This rib stands at x = 363 to 366 mm from the centreline in each wing panel of a small unmanned aircraft. It holds the skins to shape and steadies the tube that joins wing to body. Places in y run aft from the aircraft's nose, those in z up from the chord plane.

- Skins' inner surface at x = 280 and 570: leading edge y = 479, 587; trailing edge 949, 959. At 10, 40, 75% chord, heights 20/25/12, 14.5/18/8.5; depths 15/19/11, 11/13.5/8. Behind y = 856 both skins also turn up, by the cube of the distance, to 6.4 at the trailing edge.
- A nose strip, 1 thick, lines the leading edge back to y = 521.
- Spar: 3 mm web at y = 585, swept 19°, half-lapped at z = 2 and already standing when the rib comes from above; caps 8 x 1.5 against both skins.
- Stringers, 4 wide and 3 deep, cross both skins at y = 631, 677, 723, 769 and 815, also at 19°.
- Joiner sleeve: 27 across, centre (634, 3). The carbon tube in it, 25 x 22 in a bore of 25.2, ends at x = 450.
- A servo lead passes at y = 700, z = 2.
- Air load 14 N. At that load the whole panel lifts 100 N, centred at x = 619. The sleeve carries this to the body; it is bonded in this rib, in the root rib at x = 280 to 286 and in the next rib at x = 447 to 450. Make 80 a year.

Fourteen newtons is little for a plate this deep. The sleeve could press harder: if this rib and the root rib, 81.5 mm apart, held the panel alone, it would push here with 100 x 336 / 81.5 = 410 N. At the spar, 49 mm away, the slot and the upper cap's notch leave 18 mm of wood, and 410 x 49 / (3 x 18² / 6) = 124 MPa would break it: birch plywood bears about 30 MPa along its face grain. So the tube must bear in the root rib and the next rib, 165.5 mm apart, and not here. It reaches both. Between them it bows by 100 x 336 x 165.5² / (16 x 100000 x 7680) = 0.075 mm, taking 100 GPa for the carbon, and it has 0.1 mm of play all round. If the three ribs then give alike, this one gets a third of the lift, 33 N, which makes 10 MPa at the spar. A tube without that play would press harder here, so it must slide in freely. The face grain runs fore and aft. With that, weight and accurate edges decide. I cut it from 3 mm birch plywood by laser, which follows the section and all its notches in one pass.

The outline lies 0.1 mm inside the skins for glue. It starts just behind the nose strip and ends 22 mm before the trailing edge, where the section is too thin to be useful.

A slot from below, up to z = 2, drops over the spar's web. Notches for the caps and the ten stringers are wider than those strips, because they cross at 19°: a 4 mm stringer gets 6.1 mm.

The sleeve's hole is 27.2 mm. Only 3 to 4 mm of wood remains between it and the nearest stringer notches, so I put no windows beside it. Four windows lighten the rest: one ahead of the spar and three behind the sleeve. They keep 12 mm posts under the stringers, and the servo lead uses one of them.

The model, in CadQuery:

```python
"""Rib A. Drawn from x = 0 to 3, which is x = 363 to 366 in the wing; y and z are the wing's own."""

import math
import cadquery as cq

SIDES = (-1, 1)
UPPER, LOWER = 1, -1
GLUE = 0.1  # bond line
PLY, THICK_PLY = 3, 6
JOINT_X, TIP_X = 280, 1060
ROOT_FRONT, TIP_FRONT = 479, 770
POD_BACK, TIP_BACK = 949, 976
CHORD_STATIONS = (0.1, 0.4, 0.75)
KINK_X = 570
KINK = (KINK_X - JOINT_X) / (TIP_X - JOINT_X)
PANEL_ROWS = [
    (JOINT_X, ROOT_FRONT, POD_BACK, 20, 25, 12, 15, 19, 11),
    (KINK_X, ROOT_FRONT + KINK * (TIP_FRONT - ROOT_FRONT), POD_BACK + KINK * (TIP_BACK - POD_BACK), 14.5, 18, 8.5, 11, 13.5, 8),
    (TIP_X, TIP_FRONT, TIP_BACK, 9.5, 12, 5.5, 7, 9, 5),
]
REFLEX = 6.4
NOSE_LAP = 12
JOINER_Y, JOINER_Z = 634, 3
SLEEVE_D = 27
PIN_Z = 2
RIB_X = 363
SPAR_Y, SPAR_SWEEP = 556, 19
CAP_WIDTH, CAP_THICK, CAP_BOND = 8, 1.5, 0.15
STRINGER = (4, 3)
STRINGER_PITCH = 46
STRINGER_LINES = 5
RIB_LAND, RIB_POST = 4.5, 6
HINGE_Y, HINGE_SWEEP, HINGE_GAP = 878, 6, 1.5


def cos(degrees):
    return math.cos(math.radians(degrees))


def tan(degrees):
    return math.tan(math.radians(degrees))


def spaced(a, b, steps):
    return [a + (b - a) * k / steps for k in range(steps + 1)]


def fair(rows):
    """A batten through the rows, as a function of their first column."""
    n, columns = len(rows), range(1, len(rows[0]))
    step = [b[0] - a[0] for a, b in zip(rows, rows[1:])]
    rate = [[(b[c] - a[c]) / h for c in columns] for a, b, h in zip(rows, rows[1:], step)]
    slope = [*rate, rate[-1]]
    for _ in range(40):
        slope[0] = [(3 * r - m) / 2 for r, m in zip(rate[0], slope[1])]
        slope[-1] = [(3 * r - m) / 2 for r, m in zip(rate[-1], slope[-2])]
        for i in range(1, n - 1):
            g, h = step[i - 1], step[i]
            slope[i] = [(h * (3 * p - a) + g * (3 * q - b)) / (2 * (g + h)) for p, q, a, b in zip(rate[i - 1], rate[i], slope[i - 1], slope[i + 1])]

    def batten(x):
        k = max(i for i in range(n - 1) if rows[i][0] <= x or i == 0)
        h = step[k]
        t = (x - rows[k][0]) / h
        return [(1 + 2 * t) * (1 - t) ** 2 * a + t * (1 - t) ** 2 * h * p + t * t * (3 - 2 * t) * b + t * t * (t - 1) * h * q
                for a, b, p, q in zip(rows[k][1:], rows[k + 1][1:], slope[k], slope[k + 1])]

    return batten


station = fair(PANEL_ROWS)


def hinge_y(x, aft=0.0):
    return HINGE_Y + (x - KINK_X) * tan(HINGE_SWEEP) + aft / cos(HINGE_SWEEP)


def inside(x, t, side):
    """A point on the inside of a skin; t is the root of the chord fraction."""
    front, back, *ordinates = station(x)
    s = t * t
    fullness = sum(h / (math.sqrt(a) * (1 - a)) * math.prod((s - b) / (a - b) for b in CHORD_STATIONS if b != a)
                   for a, h in zip(CHORD_STATIONS, ordinates[:3] if side == UPPER else ordinates[3:]))
    y, hinge = front + s * (back - front), hinge_y(x)
    return cq.Vector(x, y, side * (GLUE / 2 + t * (1 - s) * fullness) + REFLEX * max((y - hinge) / (back - hinge), 0) ** 3)


def normal(x, t, side):
    along = inside(x + 0.5, t, side) - inside(x - 0.5, t, side)
    return along.cross(inside(x, t + 0.001, side) - inside(x, t - 0.001, side)).normalized() * side


def skin_point(x, t, side, out=0.0):
    """The point of the section at x that lies so far outside the skin's inner face."""
    n = normal(x, t, side)
    return inside(x, t, side) + cq.Vector(0, n.y, n.z) * (out / (n.y ** 2 + n.z ** 2))


def chord_t(x, y):
    front, back = station(x)[:2]
    return math.sqrt(min(max((y - front) / (back - front), 0), 1))


def skin_z(x, y, side, out=0.0):
    t = chord_t(x, y)
    return inside(x, t, side).z + (out / normal(x, t, side).z if out else 0)


def rib_edge(x, thick, back, front, side):
    """The (y, z) points of one edge of a plate from x to x + thick that fits between the skins."""
    stations = spaced(chord_t(x + thick, front), chord_t(x + thick, back), 28)
    ys = [front, *(skin_point(x + thick, t, side, -GLUE).y for t in stations[1:-1]), back]
    return [(y, side * min(side * skin_z(end, y, side, -GLUE) for end in (x, x + thick))) for y in ys]


def window(u0, u1, v0, v1, radius=0):
    """A cutter for a rectangular opening by its edges."""
    cutter = (
        cq.Workplane("YZ", origin=(0, (u0 + u1) / 2, (v0 + v1) / 2))
        .rect(u1 - u0, v1 - v0)
        .extrude(2 * PLY, both=True)
    )
    return cutter.edges("|X").fillet(radius) if radius else cutter


def slot(u0, u1, v0, v1):
    """The opening for a bonded plate, tab or block with these edges."""
    return window(min(u0, u1) - GLUE, max(u0, u1) + GLUE, min(v0, v1) - GLUE, max(v0, v1) + GLUE)


FAR = 150  # past every edge of a section


def spar_y(x, line=0):
    """The spar, or a line of stringers behind it."""
    return SPAR_Y + (x - JOINT_X) * tan(SPAR_SWEEP) + line * STRINGER_PITCH


def spar_z(x, side):
    """The outer face of a spar cap."""
    return skin_z(x, spar_y(x), side, -CAP_BOND)


def lap_t(x, side):
    """Where a skin's lap on the leading edge strip ends."""
    front, back = station(x)[:2]
    aft, up = ((back - front) * normal(x, 0, side).y) ** 2, (inside(x, 0.1, side).z / 0.1) ** 2
    return math.sqrt((math.sqrt(up ** 2 + 4 * aft * NOSE_LAP ** 2) - up) / (2 * aft))


def crossing(width, thick, sweep):
    """Half the opening in one plate for another of that width that crosses it at a slant."""
    return (width / cos(sweep) + thick * tan(sweep)) / 2


def spar_notches(x, thick):
    y = spar_y(x + thick / 2)
    web, cap = crossing(PLY, thick, SPAR_SWEEP), crossing(CAP_WIDTH + 0.4, thick, SPAR_SWEEP)
    return [slot(y - web, y + web, -FAR, PIN_Z - GLUE), *(slot(y - cap, y + cap, spar_z(x + thick, side) - side * (CAP_THICK + 0.2), side * FAR) for side in SIDES)]


def stringer_notches(x):
    half = crossing(STRINGER[0] + 0.6, PLY, SPAR_SWEEP)
    return [slot(y - half, y + half, skin_z(x + PLY, y, side, -STRINGER[1] - 0.4), side * FAR)
            for side in (UPPER, LOWER) for y in [spar_y(x + PLY / 2, line) for line in range(1, STRINGER_LINES + 1)]]


def lightening(x, y0, y1):
    """A window in a rib, if the section is deep enough for one."""
    top, bottom = (round(side * (min(side * skin_z(x + PLY, y, side) for y in (y0 + 4, y1 - 4)) - RIB_LAND)) for side in (UPPER, LOWER))
    return [window(y0, y1, bottom, top, min((top - bottom) / 2 - 0.5, 6))] if top - bottom >= 4 else []


def hinge_spar_front(x):
    return hinge_y(x, -HINGE_GAP - THICK_PLY)


x = RIB_X
front = math.ceil(max(inside(x + PLY, lap_t(x + PLY, side), side).y for side in SIDES)) + 1  # behind the leading edge strip
back = station(x)[1] - 22
bays = [(spar_y(x + PLY / 2, line) + RIB_POST, spar_y(x + PLY / 2, line + 1) - RIB_POST) for line in range(2, STRINGER_LINES + 1)]

top = rib_edge(x, PLY, back, front, UPPER)
bottom = rib_edge(x, PLY, back, front, LOWER)
part = (
    cq.Workplane("YZ")
    .spline(top, parameters=list(range(len(top))))
    .lineTo(*bottom[-1])
    .spline(bottom[::-1], parameters=list(range(len(bottom))))
    .close()
    .extrude(PLY)
)

openings = [*spar_notches(x, PLY), *stringer_notches(x), *lightening(x, front + 10, spar_y(x) - 9)]
for y0, y1 in bays:
    if y1 < hinge_spar_front(x) - RIB_POST:
        openings += lightening(x, y0, y1)
for opening in openings:
    part = part.cut(opening)

sleeve = cq.Workplane("YZ", origin=(0, JOINER_Y, JOINER_Z)).circle(SLEEVE_D / 2 + GLUE).extrude(2 * PLY, both=True)
result = part.cut(sleeve)
```
